The roller brush of a pool robot has a core of two equal halves, set end to end. Design the half; 120,000 a year.

Along the axis from the brush's middle, in mm:
- Four soft strips, 174 long with an inside radius of 29, cover the core and hold its halves together. Each has hooks at 26, 52 and 78, 12 long and 3 thick, on both sides of its centre line. Their inner faces are 12.5 from it, and they catch 22.4, 22.0 and 21.55 from the axis. Barbs point 1 mm toward the centre line.
- The strips have 3 mm vents in rings at 12.9, 38.8 and 64.6, and on the centre line at 26 and 52. No air may stay inside.
- Drive, at one end of the brush: 16 teeth, module 2, from 89.8 to 97.8, axis 39 away. A jam gives 3.5 N m at the brush.
- Fixed 10 mm axle; pressed-in bush, 12.14 outside, 8 long with its 1 mm flange. The machine's wall is at 98.2.

An axis distance of 39 mm with 16 teeth of module 2 leaves 23 for the brush. I mould tube, end disc and gear as one piece of acetal. In a jam a tooth carries 3,500/23 = 152 N over the 7.4 mm that mesh, about 31 N/mm².

The tube is 29 mm in radius outside. Its bore widens toward the middle, for draft, so the wall thins from 3.3 to 2.1 mm. Each strip's hooks pass six windows, 14 mm long, and catch on flat lands inside. The lands follow the bore, which is why the three depths differ.

Five slots under each strip, and shallow grooves round the tube, join every vent to the inside. Six 7 mm holes in the end disc let the air out and the water through.

The disc, 90 mm across, closes the end of the strips. The hub ends at 96.8, so the bush's flange keeps 0.4 mm from the wall. The tube starts 0.3 mm from the middle, so the halves never jam against each other.

CAD program (FreeCAD, mm):

```python
"""Brush drum."""

import math
import FreeCAD as App
import Part
from FreeCAD import Vector

DRAFT = 1  # degrees, wherever the shape gives none
FAR = 200  # cutting bodies reach this far from the middle
AXLE_D = 10
BUSH_D = 12
BUSH_L = 8
BUSH_T = 1
GEAR_W = 8
BACKLASH = 0.3
BRUSH_MODULE = 2
BRUSH_TEETH = 23
GEAR_RIM = 2.5
BRUSH_GEAR_X = 89.2
BRUSH_HALF = 87
CORE_R = 29
CORE_BORE = 25.7
CORE_DRAFT = 0.8
STRIPS = 4
VENTS_Z = (26, 52)
HOOKS_Z = (26, 52, 78)
HOOK_L = 12
HOOK_Y = 12.5
HOOK_WINDOW, HOOK_LAND = 39, (10.8, 14)  # angle of their windows' outer ends in the drum; span of the square land that they catch on
BLADES = (7, 4)
NOTCH = (7, 4)
DRUM_R, DRUM_WEB, DRUM_END = 45, BRUSH_GEAR_X - 2, 96.8
DRUM_SLOT, DRUM_HOLES = (17, 4.5), (6, 7, 13.5)  # half the angle and the width of the slots under the vents; count, diameter and radius of the holes in the end disc
ORIGIN = Vector(0, 0, 0)
UP = Vector(0, 0, 1)


def tan(degrees):
    return math.tan(math.radians(degrees))


def polar(radius, degrees):
    return Vector(radius * math.cos(math.radians(degrees)), radius * math.sin(math.radians(degrees)), 0)


def outline(points):
    """The closed wire through the points."""
    return Part.makePolygon(points + points[:1])


def prism(points, direction):
    return Part.Face(outline(points)).extrude(direction)


def turned(points):
    """An outline (radius, length) revolved about the Z axis."""
    return Part.Face(outline([Vector(r, 0, z) for r, z in points])).revolve(ORIGIN, UP, 360)


def around(solid, count):
    return [solid.rotated(ORIGIN, UP, k * 360 / count) for k in range(count)]


def tooth_outline(module, count):
    """Involute teeth of 20 degrees with one on +x."""
    pitch = module * count / 2
    base = pitch * math.cos(math.radians(20))
    root, tip = pitch - 1.25 * module, pitch + module
    thick = math.pi * module / 2 - BACKLASH / 2

    def involute(r):
        return math.sqrt((r / base) ** 2 - 1) - math.acos(base / r)

    def half(r):
        roll = involute(r) if r > base else 0
        return math.degrees(thick / (2 * pitch) + involute(pitch) - roll)

    edges = []
    for k in range(count):
        mid = k * 360 / count
        root_1, base_1, pitch_1, tip_1 = [polar(r, mid - half(r)) for r in (root, base, pitch, tip)]
        root_2, base_2, pitch_2, tip_2 = [polar(r, mid + half(r)) for r in (root, base, pitch, tip)]
        following = polar(root, mid + 360 / count - half(root))
        edges += [
            Part.LineSegment(root_1, base_1).toShape(),
            Part.Arc(base_1, pitch_1, tip_1).toShape(),
            Part.LineSegment(tip_1, tip_2).toShape(),
            Part.Arc(tip_2, pitch_2, base_2).toShape(),
            Part.LineSegment(base_2, root_2).toShape(),
            Part.LineSegment(root_2, following).toShape(),
        ]
    return Part.Wire(edges)


def gear_hollow(count):
    """The diameter inside the rim of one of the brush's gears."""
    return BRUSH_MODULE * (count - 2.5) - 2 * GEAR_RIM


def core_bore(z):
    """The radius inside the brush's core, which widens toward the middle."""
    return CORE_BORE + (BRUSH_HALF - abs(z)) * tan(CORE_DRAFT)


def notches():
    """Places along the axis where the strips' fine rows of blades are notched. These notches hold the rings of vents."""
    pitch = (2 * BRUSH_HALF + NOTCH[0]) / BLADES[0]
    return [(k - (BLADES[0] - 2) / 2) * pitch for k in range(BLADES[0] - 1)]


def drum_window(near, far, long):
    """On the drum's +x side, about z = 0. near, far: the y of its ends, as functions of x."""
    inner, outer = CORE_R - 10, CORE_R + 2
    ends = prism([Vector(inner, near(inner), -long), Vector(outer, near(outer), -long),
                  Vector(outer, far(outer), -long), Vector(inner, far(inner), -long)], Vector(0, 0, 2 * long))
    low, high = long / 2, long / 2 + (outer - inner) * tan(DRAFT)
    sides = prism([Vector(inner, -FAR, -low), Vector(outer, -FAR, -high),
                   Vector(outer, -FAR, high), Vector(inner, -FAR, low)], Vector(0, 2 * FAR, 0))
    window = ends.common(sides).Solids[0]
    return window.makeFillet(1, [e for e in window.Edges if inner + 1 < e.CenterOfMass.x < outer - 1])


def drum_windows():
    """Slots under a strip's vents, and windows for its hooks. Their outer ends are radial."""
    half, wide = DRUM_SLOT
    slot = drum_window(lambda x: -x * tan(half), lambda x: x * tan(half), wide)
    window = drum_window(lambda x: HOOK_Y - (x - hook_land(BRUSH_HALF)) * tan(DRAFT), lambda x: x * tan(HOOK_WINDOW), HOOK_L + 2)
    slots = [slot.translated(Vector(0, 0, z)) for z in (*notches(), *VENTS_Z) if z > 0]
    return slots + [side.translated(Vector(0, 0, z)) for side in (window, window.mirror(ORIGIN, Vector(0, 1, 0))) for z in HOOKS_Z]


def hook_land(z):
    """The x of the land inside the drum."""
    return math.sqrt(core_bore(z) ** 2 - HOOK_LAND[1] ** 2)


def make_brush_drum():
    """Half of the brush's core, with its end disc. It floods through slots and through the disc."""
    (_, wide), (holes, hole_d, hole_r) = DRUM_SLOT, DRUM_HOLES
    vents = [z for z in notches() if z > 0]
    drum = turned([(CORE_R, 0.3), (CORE_R, DRUM_WEB - 0.2), (DRUM_R, DRUM_WEB + 0.1), (DRUM_R - 0.1, BRUSH_GEAR_X), (8.4, BRUSH_GEAR_X), (8.3, DRUM_END),
                   (BUSH_D / 2 + 0.4, DRUM_END), (BUSH_D / 2, DRUM_END - 0.4), (BUSH_D / 2, DRUM_END - BUSH_L + BUSH_T), (AXLE_D / 2 + 0.5, DRUM_WEB), (core_bore(DRUM_WEB), DRUM_WEB), (core_bore(0), 0.3)])
    drum = drum.rotated(ORIGIN, UP, 28)  # the seam of the bore lies under a land

    gear = Part.Face(tooth_outline(BRUSH_MODULE, BRUSH_TEETH)).extrude(Vector(0, 0, GEAR_W))
    hollow_r = gear_hollow(BRUSH_TEETH) / 2
    gear = gear.cut(Part.makeCone(hollow_r - GEAR_W * tan(DRAFT), hollow_r, GEAR_W))
    gear = gear.translated(Vector(0, 0, BRUSH_GEAR_X))

    ends = [(z, hook_land(z), HOOK_LAND[0] - z * tan(0.6), HOOK_LAND[1] + 0.3) for z in (0.3, DRUM_WEB)]
    land = Part.makeLoft([outline([Vector(x, near, z), Vector(x + 2.6, near, z), Vector(x + 1, far, z), Vector(x, far, z)]) for z, x, near, far in ends], True, True)
    lands = around(land, STRIPS) + around(land.mirror(ORIGIN, Vector(0, 1, 0)), STRIPS)
    drum = drum.fuse([gear] + lands).removeSplitter()

    # grooves lead every vent to a slot
    drum = drum.cut([turned([(CORE_R + 1, z - wide / 2 - 1.5), (CORE_R - 0.7, z - wide / 2 - 0.5), (CORE_R - 0.7, z + wide / 2 + 0.5), (CORE_R + 1, z + wide / 2 + 1.5)]) for z in vents])
    drum = drum.cut([copy for window in drum_windows() for copy in around(window, STRIPS)])
    drum = drum.cut(around(Part.makeCylinder(hole_d / 2, 4, Vector(hole_r, 0, DRUM_WEB - 1)), holes))
    return drum


result = make_brush_drum()
Part.show(result)
```
